- Takes current from the plus pole of an AA cell in a toy's battery tray. Datum: the cell's axis at the face of the tray's bulkhead.
- The pole is 5.1 mm across and stands 1.2 mm out of the cell's shoulder. A spring at the far end presses the cell on with 4.6 N.
- The tray's floor is 7.2 mm below the axis. A slot there is 9.2 mm wide and 0.4 mm deep at the floor, and opens to 0.53 mm at the top of its keepers. Its keepers lap in to 3.7 mm either side of the axis, are 1 mm thick and end 1.2 mm below the axis.
- The bulkhead is 1.2 mm thick, with a notch 3.6 mm wide whose floor is 5.2 mm above the axis.
- A 0.5 mm fuse wire is soldered on behind the bulkhead, 3.7 mm from its face, from above, with the part in place. The ceiling there, in a cap that is fitted afterwards, is 7.4 mm above the axis.
- Current: 0.38 A running, 0.75 A with the motor stalled.
- 30,000 a year.

The part must conduct, take solder and slide into a 0.4 mm slot. Brass strip 0.4 mm thick does all three, and one stamping makes plate, contact point and solder tag without a joint. Nickel plating keeps the contact face clean.

The plate is 9 mm wide and 11.2 mm high, standing on the tray's floor with 0.1 mm of play at each side.

A dimple rises 0.5 mm at the cell's axis, with a 3 mm flat top inside the 5.1 mm pole. It gives one sure contact point and holds the cell's shoulder off the keepers. They stand 1 mm proud of the plate, so the gap is 1.2 + 0.5 − 1 = 0.7 mm; a flat plate would leave 0.2 mm.

The tag is 3.2 mm wide, passes through the notch and bends back over the bulkhead for 4.6 mm. It lies flat, 6 mm above the axis at its top, where the iron reaches it from above. A 1.5 mm hole lets the solder through.

CAD program (build123d, mm):

```python
"""Plus contact. Z = 0 is the bulkhead's face, with +Z toward the cell; Y = 0 is level with the cell's axis, with +Y up.
The spring seat and the lance belong to other contacts and are not built here."""

from build123d import *

WALL = 1.2
CELL_Z = 8.4
CONTACT_T, CONTACT_W, CONTACT_UP, CONTACT_CORNER, CONTACT_BEND_R = 0.4, 9, 4, 1, 0.4
TAG_W, TAG_L, TAG_Y, TAG_HOLE = 3.2, 4.6, 5.6, 1.5
LANCE_W = 3
LANCE_L = 3
LANCE_ROOT = -5.5
LANCE_RISE = 8
SHEARED = 0.05
DIMPLE_D, DIMPLE_H = 3, 0.5
SPRING_D = 5
SPRING_WIRE = 0.4
SPRING_SEAT_H = 0.9
SPRING_SEAT_D = SPRING_D - 2 * SPRING_WIRE - 0.1  # the gap takes the solder
BOTTOM = (Align.CENTER, Align.CENTER, Align.MIN)
width = CONTACT_W
dimple = 0
seat = None
tag = True

low = WALL - CELL_Z
with BuildPart() as plate:
    with BuildSketch():
        with Locations((0, (low + CONTACT_UP) / 2)):
            RectangleRounded(width, CONTACT_UP - low, CONTACT_CORNER)
    extrude(amount=CONTACT_T)
    if dimple is not None:
        for z, mode in ((CONTACT_T, Mode.ADD), (0, Mode.SUBTRACT)):
            with Locations((dimple, 0, z)):
                Cone(DIMPLE_D / 2 + DIMPLE_H, DIMPLE_D / 2, DIMPLE_H, align=BOTTOM, mode=mode)
    if seat is not None:
        with Locations((seat, 0, 0)):
            Cylinder(SPRING_SEAT_D / 2, CONTACT_T + SPRING_SEAT_H, align=BOTTOM)
            Cylinder((SPRING_SEAT_D - CONTACT_T) / 2, CONTACT_T + SPRING_SEAT_H, align=BOTTOM, mode=Mode.SUBTRACT)
    if tag:  # a solder tag, bent over the bulkhead
        with BuildSketch(Plane.YZ) as section:
            Polygon((CONTACT_UP, 0), (TAG_Y, 0), (TAG_Y, -TAG_L), (TAG_Y + CONTACT_T, -TAG_L), (TAG_Y + CONTACT_T, CONTACT_T), (CONTACT_UP, CONTACT_T), align=None)
            fillet(section.vertices().sort_by_distance((TAG_Y, 0))[0], CONTACT_BEND_R)
            fillet(section.vertices().sort_by_distance((TAG_Y + CONTACT_T, CONTACT_T))[0], CONTACT_BEND_R + CONTACT_T)
        extrude(amount=TAG_W / 2, both=True)
        with Locations((0, TAG_Y, TAG_HOLE - TAG_L)):
            Cylinder(TAG_HOLE / 2, 4 * CONTACT_T, rotation=(90, 0, 0), mode=Mode.SUBTRACT)
    else:  # the die's pilot hole, and a lance that snaps into the tray's wall as the plate bows
        Cylinder(TAG_HOLE / 2, 4 * CONTACT_T, mode=Mode.SUBTRACT)
        upward = (Align.CENTER, Align.MIN, Align.CENTER)
        with Locations((0, LANCE_ROOT, CONTACT_T / 2)):
            Box(LANCE_W, LANCE_L, CONTACT_T, align=upward, mode=Mode.SUBTRACT)
            Cylinder(CONTACT_T / 2, LANCE_W - SHEARED, rotation=(0, 90, 0))
            Box(LANCE_W - SHEARED, LANCE_L, CONTACT_T, rotation=(-LANCE_RISE, 0, 0), align=upward)

result = plate.part
```
